The camera of a drone's gimbal sits on a base that a small motor tilts. Design the cover that closes it.

Datum: where the tilt axis (x) crosses the roll axis (y, positive behind the camera); the lens looks along -y.

- The base's rim is at x -1.4, 24.6 mm along y and 22.3 mm along z.
- Module: a block 14 mm wide, 13 high and 12 deep, centred at x 5.8, y from -1.4 to 10.6. Its 10 mm lens barrel reaches y -10.9.
- A lens ring, 11 mm across and 1.2 mm thick, is to sit just ahead of the barrel, flush with the cover's front.
- The base has screw holes for 1.4 mm screws, facing up and down, at x 1.7 and 9.6, y 9.2. They lie in two bars, 3.5 mm square with corners rounded to 0.75 mm, that reach into the cover as far as x 12.1. At the rim the bars' outer faces are at y 11.15 and z 10 and -10; they taper by 0.6 degrees a side. Two lugs in front, at y -11.15 and the same heights, with corners rounded to 0.6 mm, reach x 0.6.
- An arm passes 17.8 mm behind the tilt axis while the camera tilts through 170 degrees.
- As light as possible: the motor gives 0.006 N m.
- 5,000 a year, dry outdoor use.

The cover carries no load but its own, so low weight and a good surface decide. I mould it in PC-ABS as a box open at one side, with 1.1 mm walls.

It continues the base's outline, 24.6 x 22.3 mm, from x -1.4 to 17.2. Its corners are at most 16.6 mm from the tilt axis, so they pass the arm with over 1 mm to spare at any angle. The far end's upper and lower edges are rounded to 4 mm, the edges round its front and back faces to 1 mm.

The box is drawn off its core along x, with 0.6 degrees of draft. The lens opening faces ahead and the screw holes face up and down, so three slides form them. The opening is 11.05 mm, a close seat for the ring. Four 1.5 mm holes pass the screws into the base, two above and two below, near the back where they don't show beside the lens.

The part in CadQuery (millimetres):

```python
"""Camera shell."""

import cadquery as cq

INSIDE_R = 0.6
CAMERA_L, CAMERA_H, CAMERA_R, CAMERA_WALL = 24.6, 22.3, 4, 1.1
CAMERA_SIDES = (-5.4, 17.2)
CAMERA_SPLIT = -1.4
LENS_X = 5.8
BEZEL_D = 11
CAMERA_SCREWS, CAMERA_SCREW_Y = (1.7, 9.6), 9.2


def camera_box(end, wall, draft=0.6):
    """The camera's body from its split to one side; the origin is where the roll and tilt axes cross."""
    depth = end - CAMERA_SPLIT
    return (
        cq.Workplane("YZ", origin=(CAMERA_SPLIT, 0, 0))
        .rect(CAMERA_L - 2 * wall, CAMERA_H - 2 * wall)
        .extrude(depth - wall, taper=draft)
        .faces(">X").edges("|Y").fillet(min(CAMERA_R, depth - 0.3) - wall)
        .faces("<Y or >Y").edges("not <X").fillet(INSIDE_R if wall else 1)
    )


def camera_shell_holes():
    """The lens's opening, and the screws' holes above and below."""
    lens = cq.Workplane("XZ", origin=(LENS_X, -9, 0)).circle((BEZEL_D + 0.05) / 2).extrude(30)
    screws = (
        cq.Workplane("XY")
        .pushPoints([(x, CAMERA_SCREW_Y) for x in CAMERA_SCREWS])
        .circle(1.5 / 2)
        .extrude(15, both=True)
    )
    return lens, screws


lens, screws = camera_shell_holes()
result = (
    camera_box(CAMERA_SIDES[1], 0)
    .cut(camera_box(CAMERA_SIDES[1], CAMERA_WALL))
    .cut(lens)
    .cut(screws)
)
```
